- Closes a hollow stub on the flank of a pool robot, holds a wheel on it where there is one, and gives a snap-on cover its hold. 80,000 a year, one kind for left and right.
- Datum: the stub's end plane and axis.
- Stub: bore 35.2 mm, narrowing by 0.6 degrees a side. One rib 1.6 mm wide at 45 degrees starts 4 mm down. A central boss 8.6 mm across, for a 4.2 mm screw, ends 18 mm down.
- Two of the four stubs end 0.2 mm below the datum. On these a sleeve, 40 to 42.5 mm across at its end, must be clamped at the datum. A wheel with a 43.85 mm bore turns round it, 0.3 mm lower.
- Cover: two opposed prongs 12 mm wide, 30.4 mm across their backs, hook outward 13 mm down. Four guides stand at radius 26.6 mm and need an edge to centre on. The cover seats 2.5 mm above the datum.
- Load: 80 N when the robot lies on its side. Pool water.

Two jobs share one hole: a screw in the middle, and prongs round it. The part is therefore a flanged tube with a small cup for the screw, hung on two spokes that leave both sides open for the prongs.

The flange is 53 mm across and 2.5 mm thick. It overlaps the wheel's bore by 4.6 mm all round, and its edge fits the four guides with 0.1 mm of play. The tube has a 30.6 mm bore and ends 13 mm down, where its rim is the ledge for the hooks. The cup stops 0.1 mm short of the boss, so tightening the screw loads the flange on the sleeve first.

One slot takes the stub's rib, and the spokes stand square to it. The rib lies at 45 degrees on one side of the robot and, mirrored, at minus 45 on the other, where the part sits a quarter turn round. Both ways the spokes run about 45 degrees from the prongs, and a prong reaches less than 30 degrees to each side of its middle. One piece thus fits both sides, and goes into each stub one way only. With a slot for each side, either would go over the single rib; the part could then sit a quarter turn out, and spokes set square to the prongs would block them. Acetal is tough and slippery enough for repeated snapping. All of it draws along the axis, so the mould needs no slide.

CAD program (CadQuery, mm):

```python
"""Retainer. A flanged tube keyed into a stub, with a hub on two spokes; the front one holds sleeve and wheel. z = 0 is the stub's end."""

import math
import cadquery as cq

WALL = 2.5
DRAFT, FINE_DRAFT = 1, 0.6  # degrees: on housings; on ribs, bores and teeth
SIDES = (1, -1)
BIG = 4.2  # thread-forming screw, ISO 7049 size
CLEAR = {BIG: 4.8}
STUB_D = 40
STUB_END = 184
STUB_BOSS_END = 166
RETAINER_D, RETAINER_BORE, RETAINER_DEEP, RETAINER_KEY = 53, 30.6, 13, 45  # the key's angle


def lean(height, degrees=DRAFT):
    return abs(height) * math.tan(math.radians(degrees))


def turned(*points):
    """A closed outline through (radius, z) points, revolved about z."""
    return cq.Workplane("XZ").polyline(points).close().revolve(360, (0, 0, 0), (0, 1, 0))


def block(x0, x1, width, z0, z1, angle):
    """A radial block, of that size at z0, which narrows toward z1, turned about z."""
    return (
        cq.Workplane("XY", origin=(0, 0, z0))
        .center((x0 + x1) / 2, 0)
        .rect(x1 - x0, width)
        .extrude(z1 - z0, taper=DRAFT)
        .rotate((0, 0, 0), (0, 0, 1), angle)
    )


seat, spigot, low = STUB_BOSS_END - STUB_END + 0.1, STUB_D / 2 - 2.55, -RETAINER_DEEP
bore = RETAINER_BORE / 2

retainer = turned(
    (bore, low),
    (spigot - 0.7, low),
    (spigot - 0.3, low + 0.6),
    (spigot, 0),
    (RETAINER_D / 2, 0),
    (RETAINER_D / 2, WALL - 0.8),
    (RETAINER_D / 2 - 0.8, WALL),
    (bore + lean(WALL - low, FINE_DRAFT), WALL),
)
retainer = retainer.cut(block(10, 20, 2.6, low, -3, RETAINER_KEY))  # for the stub's rib; on the robot's other side the part sits a quarter turn round

hub = turned(
    (CLEAR[BIG] / 2, seat),
    (7.6, seat),
    (7.8, low),
    (7.6, 0),
    (5.6, 0),
    (5.3, seat + WALL),
    (CLEAR[BIG] / 2, seat + WALL),
)
for way in SIDES:  # square to the slot, so they clear the prongs on both sides
    hub = hub.union(block(6.5, bore + 1, 2.4, low, 0, RETAINER_KEY + way * 90))

result = retainer.union(hub)
```
